This piece closes the back of a water pump's casing and carries the front end of its motor. Stations run from the casing's joint face toward the motor, in mm.
- Casing: bore 185, reaching to -15; six M8 bolts on a 214 circle, the first level with the shaft; O-ring 180 × 3.
- Mechanical seal cup: 39 diameter, -2 to 5; shaft 24.
- Rubber slinger: 46 diameter, 26 to 29, put in from below; drips must drain.
- Lip seal: 40 diameter, 41 to 48.
- Ball bearing: 62 diameter, 52 to 69, held by a plate at 69.1 with three M5 screws on a 92 circle, one at the top.
- Motor frame: face at 77, bore 140, four M6 tie bolts on a 177 circle at 45°.
- Loads: 12 bar over the casing bore (32 kN); 700 N of shaft thrust toward the casing.
- 4,000 a year, outdoors, wet.

Bearing, seal and casing must share one axis, so cover, lantern and motor shield are a single iron casting. Sand casting with cores suits 4,000 a year and forms the closed lantern room.

- **Casing side:** a 184.9 spigot centres the cover. Its groove leaves the 3 mm O-ring 2.5 mm of room, a 17% squeeze. Each bolt carries 5.4 kN. A 15 mm wide pad under each one meets the casing, so the lugs aren't bent.
- **Cover wall:** 12 mm thick, enough to feed the seal's boss with iron as it freezes.
- **Lantern:** 7 mm wall. The window below is 60 × 14, so the 46 mm slinger passes through and drips fall out.
- **Motor side:** the bearing rests on a shoulder that takes the 700 N. Three ribs, 14 mm wide at the root, carry the M5 screws. A 139.96 pilot centres the frame, and the tie-bolt lugs are tapped through 14.5 mm.

The model, in build123d:

```python
"""Bracket. The shaft lies along x, with z up; the casing's joint face is at x = 43, so x is the brief's station plus 43."""

from collections import namedtuple
from math import cos, radians, sin
from build123d import *

DRAFT, EDGE_BREAK = 1.5, 0.5
PILOT_PLAY, SPIGOT_PLAY = 0.04, 0.1
LEAD_IN, LEAD_IN_RISE = 2, 0.75  # 20 degrees, where a seal goes on or in
CASING_X, RING_R, CASING_BORE, SPIGOT_X = 43, 102, 185, 29
LUG_CIRCLE_R, LUG_R, LUGS = 107, 11, 6
PLATE_X, PLATE_T, SHOULDER_R, LANTERN_R, LANTERN_WALL = 47, 14, 97, 69.5, 7
SHIELD_X, SHIELD_R, FRAME_X = 105.5, 83, 120
TIE_R = 88.5
COVER_WALL = 12  # thick enough to feed the seal's boss as it freezes
CHAMBER_X, DRIP_WINDOW, BEARING_RELIEF, BOLT_PAD = (55, 80), (60, 14), 54, 15
RETAINER_SCREW_R = 46
RIB_END = 53
M5_TAP = 11
M5_DRILL = 14
ORING_D = 180
ORING_X = 35
ORING_GROOVE = 4
SEAT_D = 39
SEAT_X = 41
SEAT_L = 7
SEAT_THROAT = 33
SLINGER_X = 69
SLINGER_T = 3
Ring = namedtuple("Ring", "bore outside width x")
FRONT_LIP, FRONT_BEARING = Ring(24, 40, 7, 84), Ring(25, 62, 17, 95)  # ISO 6194; ISO 15, 6305: 30,000 h under the 700 N of thrust at duty
STATOR_D = 140
RETAINER_X = FRONT_BEARING.x + FRONT_BEARING.width + 0.1
CUT = Mode.SUBTRACT


def polar(radius, angle):
    return radius * cos(radians(angle)), radius * sin(radians(angle))


def outline(points, plane=Plane.XY):
    """A polygon; a third number rounds that corner."""
    with BuildSketch(plane) as sketch:
        with BuildLine():
            Polyline([p[:2] for p in points], close=True)
        make_face()
        for u, v, radius in (p for p in points if len(p) == 3):
            fillet(sketch.vertices().sort_by_distance((u, v, 0))[0], radius)
    return sketch.sketch


def turn(points, mode=Mode.ADD, plane=Plane.XY):
    """Revolves (station, radius) points about the plane's first axis."""
    return revolve(outline(points, plane), Axis(plane.origin, plane.x_dir), mode=mode)


def steps(start, *lengths):
    """The half section of a stepped shaft or bore, from (diameter, end) pairs."""
    points = [(start, 0)]
    for diameter, end in lengths:
        points += [(points[-1][0], diameter / 2), (end, diameter / 2)]
    return points + [(points[-1][0], 0)]


def lead_in(x, diameter, way, side=1, share=1.0):
    """Cuts the mouth of a bore, or with side -1 the end of a shaft's step, that runs from station x along way."""
    r, rise, length = diameter / 2, side * share * LEAD_IN_RISE, way * share * LEAD_IN
    turn([(x, r + rise), (x + 2 * length, r - rise), (x, r - rise)], CUT)


def drill(plane, places, diameter, depth, taper=0):
    """Holes that go in against the plane's normal."""
    with BuildSketch(plane) as holes:
        with Locations(*places):
            Circle(diameter / 2)
    extrude(holes.sketch, -depth, taper=taper, mode=CUT)


def rims(shape, axis, *stations):
    """The outlines of the flat faces that lie across an axis at these stations."""
    return ShapeList(face.outer_wire() for at in stations for face in shape.faces().filter_by(axis).filter_by_position(axis, at - 0.01, at + 0.01))


def bolt_circle(radius, count=4, start=45):
    return [polar(radius, start + 360 * i / count) for i in range(count)]


def retainer_screws():
    return bolt_circle(RETAINER_SCREW_R, 3, 90)


def lug_outline():
    with BuildSketch() as sketch:
        Circle(RING_R)
        with PolarLocations(LUG_CIRCLE_R, LUGS):
            Circle(LUG_R)
        fillet(sketch.vertices().sort_by_distance((0, 0, 0))[:2 * LUGS], 12)
    return sketch.sketch


def joint_face():
    """The bracket seats on a ring with a pad under each bolt, so that the lugs aren't bent"""
    with BuildSketch() as sketch:
        Circle(SHOULDER_R)
        with PolarLocations(LUG_CIRCLE_R - 10, LUGS):
            SlotCenterToCenter(20, BOLT_PAD)
    return sketch.sketch


def bracket_body(stock=0):
    """Pump cover, lantern and front end shield in one casting."""
    back, spigot, pilot = PLATE_X + PLATE_T, (CASING_BORE - SPIGOT_PLAY) / 2, (STATOR_D - PILOT_PLAY) / 2
    with BuildPart() as body:
        turn(steps(SPIGOT_X, (2 * spigot, back - 1), (2 * LANTERN_R, FRAME_X - 1), (2 * pilot, FRAME_X + 5)))
        add(-Plane.YZ.offset(PLATE_X) * extrude(joint_face(), PLATE_X - CASING_X + stock, taper=DRAFT, mode=Mode.PRIVATE))
        add(-Plane.YZ.offset(back) * extrude(lug_outline(), PLATE_T, taper=DRAFT, mode=Mode.PRIVATE))
        with BuildSketch(Plane.YZ.offset(SHIELD_X)) as shield:
            Circle(SHIELD_R)
            with PolarLocations(TIE_R, 4, 45):
                add(outline([(-12, -17), (8, -5, 2), (8, 5, 2), (-12, 17)]))
            fillet([v for v in shield.vertices() if abs(Vector(v).length - SHIELD_R) < 0.01 and abs(v.Y) > 1], 6)
        extrude(amount=FRAME_X - SHIELD_X, taper=DRAFT)
        turn([(back - 1, 0), (back - 1, LANTERN_R + 4), (back, LANTERN_R + 4), (back, LANTERN_R, 2.5), (SHIELD_X, LANTERN_R, 2.5), (SHIELD_X, LANTERN_R + 4), (FRAME_X, 0)])
        # Four corner ribs, and a pad for the arrow that shows the way of rotation
        with BuildSketch(Plane.YZ.offset(back)):
            RectangleRounded(110, 110, 4)
        extrude(amount=SHIELD_X - back)
        revolve(outline([(back, 66), (back, LANTERN_R + 3), (82, LANTERN_R + 3), (82, 66)], Plane.XY.rotated((140, 0, 0))), Axis.X, 24)
        # Seal chamber in front, room for the winding behind
        turn([(SPIGOT_X, 0), (SPIGOT_X, 82), (CHAMBER_X[0] - COVER_WALL, 76, 6), (CHAMBER_X[0] - COVER_WALL, 29, 3), (SEAT_X, 27), (SEAT_X, 0)], CUT)
        turn([(FRAME_X + 5, 0), (FRAME_X + 5, 63.5), (CHAMBER_X[1] + 10, 62, 5), (CHAMBER_X[1] + 10, 39.5, 5), (RETAINER_X, 38.5), (RETAINER_X, 0)], CUT)
        # Three ribs take the screws of the bearing retainer
        with BuildSketch(Plane.YZ.offset(CHAMBER_X[1] + 9)):
            with PolarLocations(RIB_END - 12, 3, 90):
                SlotOverall(24, 14)
        extrude(amount=RETAINER_X + stock - CHAMBER_X[1] - 9, taper=2)
    return body.part


def drip_chamber():
    """The lantern's room and its drain window, through which the slinger goes in"""
    with BuildPart() as room:
        turn([(CHAMBER_X[0], 0), (CHAMBER_X[0], LANTERN_R - LANTERN_WALL, 4), (CHAMBER_X[1], LANTERN_R - LANTERN_WALL, 4), (CHAMBER_X[1], 0)])
        with BuildSketch(Plane((SLINGER_X + SLINGER_T / 2, 0, -50))):
            SlotOverall(*DRIP_WINDOW, rotation=90)
        extrude(amount=-22)
    return room.part


def make_ring(bore, outside, width):
    return make_round([(0, bore / 2), (0, outside / 2), (width, outside / 2), (width, bore / 2)])


def make_round(points):
    with BuildPart() as part:
        turn(points, plane=Plane.ZX)
    return part.part


with BuildPart() as bracket:
    add(bracket_body())
    for x in (SPIGOT_X, FRAME_X + 5):
        chamfer(bracket.edges().filter_by_position(Axis.X, x - 0.01, x + 0.01).sort_by(SortBy.LENGTH)[-1], 1)
    chamfer(rims(bracket, Axis.X, PLATE_X + PLATE_T, FRAME_X).edges(), EDGE_BREAK)
    add(drip_chamber(), mode=CUT)
    turn(steps(SEAT_X, (SEAT_D, SEAT_X + SEAT_L), (SEAT_THROAT, FRONT_LIP.x), (FRONT_LIP.outside, FRONT_BEARING.x - 1.5), (BEARING_RELIEF, FRONT_BEARING.x),
               (FRONT_BEARING.outside, FRAME_X)), CUT)
    lead_in(SEAT_X, SEAT_D, 1)
    lead_in(FRONT_BEARING.x - 1.5, FRONT_LIP.outside, -1)
    lead_in(RETAINER_X, FRONT_BEARING.outside, -1, share=0.5)
    for diameter, depth in ((5, M5_TAP), (4.2, M5_DRILL)):
        drill(Plane.YZ.offset(RETAINER_X), retainer_screws(), diameter, depth)
    add(Pos(ORING_X - ORING_GROOVE / 2) * Rot(Y=90) * make_ring(ORING_D, CASING_BORE + 2, ORING_GROOVE), mode=CUT)
    drill(Plane.YZ.offset(PLATE_X + PLATE_T), bolt_circle(LUG_CIRCLE_R, LUGS, 0), 9, PLATE_X + PLATE_T - CASING_X)
    drill(Plane.YZ.offset(FRAME_X), bolt_circle(TIE_R), 6, FRAME_X - SHIELD_X)

result = bracket.part
```
